- Joins the elbow drive of a rover's arm to the end of the upper arm tube.
- Datum: the elbow axis at the drive's mounting face; w runs from there into the housing.
- Drive, an aluminium case: 95 mm across to w = 8, 80 mm to 30.5, 78 mm to 55, then a 4 mm plate. Twelve M4 screws on a 69 mm circle enter from behind. The motor's leads leave through an 8 mm slot in the plate, midway between two screws, on the tube's side. Brake and encoder, 56 mm across, end at w = 98 and give off heat.
- Cover: 110 mm, seated at w = 99, four M4 screws on a 94 mm circle from 45°. Its six vents, 800 mm² in all, open the room round the brake.
- Tube: 40 mm, axis at w = 64, ending 60 mm from the elbow axis; cross holes for M5 at 90 and 150 mm, parallel to that axis.
- The forearm sweeps everything outside a 101 mm circle up to w = 6.5, and outside a 113 mm circle up to w = 29.
- Torque: 34 N m, 92 at peak. Outdoors; one a year.

A drum for the drive and a neck for the tube have to merge while staying clear of the forearm. The drum is 110 mm across, 1.5 mm inside the sweep. The neck starts at w = 34, 5 mm beyond it, and narrows to 62 mm at its end.

I print it in PA12, as deep pockets between ribs are free there. The drum's wall is 3.5 mm, with eight 3 mm ribs to an inner tube round the drive. Pockets lighten the neck from its hidden face.

The case is glued in as well as screwed to a 6 mm web: 92 N m over the bonded diameters is about 0.2 MPa. The tube sits 115 mm deep in a 40.3 mm socket, also glued, and two M5 cross screws with inserts hold its angle while the glue sets.

Four 6 mm holes in the drum's side are too small to cool the drive. Two open the brake's room, two only one of the eight pockets round the drive. With the cover's vents the brake's room has about 860 mm² of openings, half for air coming in and half for air going out. Air 40 K warmer than outside, at 0.2 m/s through 430 mm², carries about 4 W, less than the brake's coil and the motor give off together. The rest has to pass through the nylon. So the joint must park on its spring-applied brake whenever it stands, which takes the current off motor and brake, and the case's temperature has to be checked in the first long run.

CAD program (CadQuery, mm):

```python
"""Elbow housing. The origin is on the elbow axis, 30 mm outside the drive's mounting face, so z = w + 30; the tube lies toward -x."""

from math import cos, radians, sin
import cadquery as cq

CLEAR = {3: 3.4, 4: 4.5, 5: 5.5, 6: 6.6, 8: 9, 10: 11}  # clearance holes
PLAY = 0.3
UPPER_L = 600
ELBOW_D, ELBOW_FACES, ELBOW_SEAT = 110, (38.5, 129), 30
COVER_PCD = 94
SHELL = 3.5  # wall of the printed housings
TUBE_D = 40
UPPER_PLANE = 94
UPPER_TUBE = (-71, 540)
ELBOW_NECK = 175
ELBOW_BOLTS = (-150, -90)


class SMALL:
    od, body, depth, stator, rear = 95, 74, 25.5, 60, -55


CASE_FLANGE = 8
BRAKE_PLATE_T = 4
DRIVE_WEB = 6
BRAKE_D = 56
SMALL.neck_d, SMALL.neck_z = SMALL.body + 6, -SMALL.depth - 5
SMALL.rear_d, SMALL.rear_pcd = SMALL.stator + 18, SMALL.stator + 9
SMALL.brake_z = SMALL.rear - BRAKE_PLATE_T


def polar(r, angle):
    return r * cos(radians(angle)), r * sin(radians(angle))


def row(xs, y=0):
    return [(x, y) for x in xs]


def level(z):
    return cq.Workplane("XY", origin=(0, 0, z))


def spokes(count, r0, r1, width, z0, z1, start=0):
    return level(z0).polarArray((r0 + r1) / 2, start, 360, count).rect(r1 - r0, width).extrude(z1 - z0)


def drive_room(s):
    """The bore for a joint drive and the holes of the web that holds it."""
    profile = [(0, 30), (s.od + 2, 30), (s.od + 2, -CASE_FLANGE - 0.5), (s.neck_d + 0.4, -CASE_FLANGE - 0.5), (s.neck_d + 0.4, s.neck_z - 1),
               (s.rear_d + PLAY, s.neck_z - 2), (s.rear_d + PLAY, s.brake_z), (BRAKE_D + 3, s.brake_z), (BRAKE_D + 3, s.brake_z - DRIVE_WEB), (0, s.brake_z - DRIVE_WEB)]
    bore = cq.Workplane("XZ").polyline([(d / 2, z) for d, z in profile]).close().revolve(360, (0, 0), (0, 1))
    web_face = level(s.brake_z - DRIVE_WEB)
    screws = web_face.polarArray(s.rear_pcd / 2, 15, 360, 12).circle(CLEAR[4] / 2).extrude(DRIVE_WEB)
    x0, x1 = -s.rear_d / 2 + 0.5, -20
    slot = web_face.center((x0 + x1) / 2, 0).rect(x1 - x0, 8).extrude(DRIVE_WEB)
    return bore.union(screws).union(slot)


def radial(angle, z):
    """z outward from the upright axis."""
    return cq.Plane(origin=(0, 0, z), xDir=(0, 0, 1), normal=(*polar(1, angle), 0))


def neck_pockets(neck_x, neck_half, z0, z1, tube_z):
    """The room between a neck's flanks and the sleeve round its tube, in two bays a side."""
    r, middle = ELBOW_D / 2, neck_x / 2 + 24

    def flank(x):
        return r - 1 - (r - 1 - neck_half) * (x - 9) / (neck_x - 9) - 4.5

    pockets = level(z0)
    for x0, x1 in ((r + 4, middle - 2), (middle + 2, neck_x - 14)):
        for side in (-1, 1):
            pockets = pockets.polyline([(-x0, side * 9), (-x0, side * flank(x0)), (-x1, side * flank(x1)), (-x1, side * 9)]).close()
    pockets = pockets.extrude(z1 - z0).edges("|Z").fillet(1.5)
    sleeve = cq.Workplane("YZ", origin=(-neck_x, 0, tube_z)).circle((TUBE_D + PLAY) / 2 + SHELL).extrude(neck_x)
    return pockets.cut(sleeve)


def teardrop(neck_x, neck_half, z0, z1, pocket_z, tube_z):
    """The neck that leads from the elbow's drum to a tube, with pockets in its hidden face."""
    r = ELBOW_D / 2
    return (
        level(z0)
        .polyline([(-neck_x, -neck_half), (-neck_x, neck_half), (-9, r - 1), (-9, 1 - r)])
        .close()
        .extrude(z1 - z0)
        .edges()
        .filter(lambda e: e.Length() > 120)
        .fillet(9)
        .cut(neck_pockets(neck_x, neck_half, *pocket_z, tube_z))
    )


(front, back), inner = ELBOW_FACES, ELBOW_D - 2 * SHELL
web, z0, z1 = ELBOW_SEAT - SMALL.brake_z, UPPER_PLANE - 30, UPPER_PLANE + 30
web_back = web + DRIVE_WEB
neck = teardrop(ELBOW_NECK, 31, z0, z1, (z0, z1 - 5), UPPER_PLANE)
room = drive_room(SMALL).rotate((0, 0, 0), (1, 0, 0), 180).translate((0, 0, ELBOW_SEAT))

elbow = level(front).circle(ELBOW_D / 2).extrude(back - front).union(neck)
elbow = elbow.cut(level(web_back).circle(inner / 2).extrude(back - web_back))
elbow = elbow.cut(level(front).circle(inner / 2).circle(SMALL.neck_d / 2 + SHELL).extrude(web - front))
elbow = elbow.union(spokes(8, SMALL.neck_d / 2 + 1, inner / 2 + 1, 3, front, web))

# cover bosses
elbow = elbow.union(level(web_back).polarArray(COVER_PCD / 2, 45, 360, 4).circle(11 / 2).extrude(back - web_back))
elbow = elbow.union(spokes(4, COVER_PCD / 2, inner / 2 + 1, 11, web_back, back, 45))

elbow = elbow.cut(room)
elbow = elbow.cut(level(back).polarArray(COVER_PCD / 2, 45, 360, 4).circle((4 + 1) / 2).extrude(-10))

# tube socket and its bolts
tube = cq.Workplane("YZ", origin=(-ELBOW_NECK, 0, UPPER_PLANE))
elbow = elbow.cut(tube.circle((TUBE_D + PLAY) / 2).extrude(UPPER_TUBE[1] - UPPER_L + ELBOW_NECK))
elbow = elbow.cut(level(z0).pushPoints(row(ELBOW_BOLTS)).circle(CLEAR[5] / 2).extrude(z1 - z0))
elbow = elbow.cut(level(z0).pushPoints(row(ELBOW_BOLTS)).circle((5 + 1) / 2).extrude(6))

for z in (52, 76, 102, 118):
    vent = cq.Workplane(radial(118, z)).workplane(offset=inner / 2 - 2).circle(6 / 2).extrude(ELBOW_D - inner / 2 + 2)
    elbow = elbow.cut(vent)  # vents

result = elbow
```
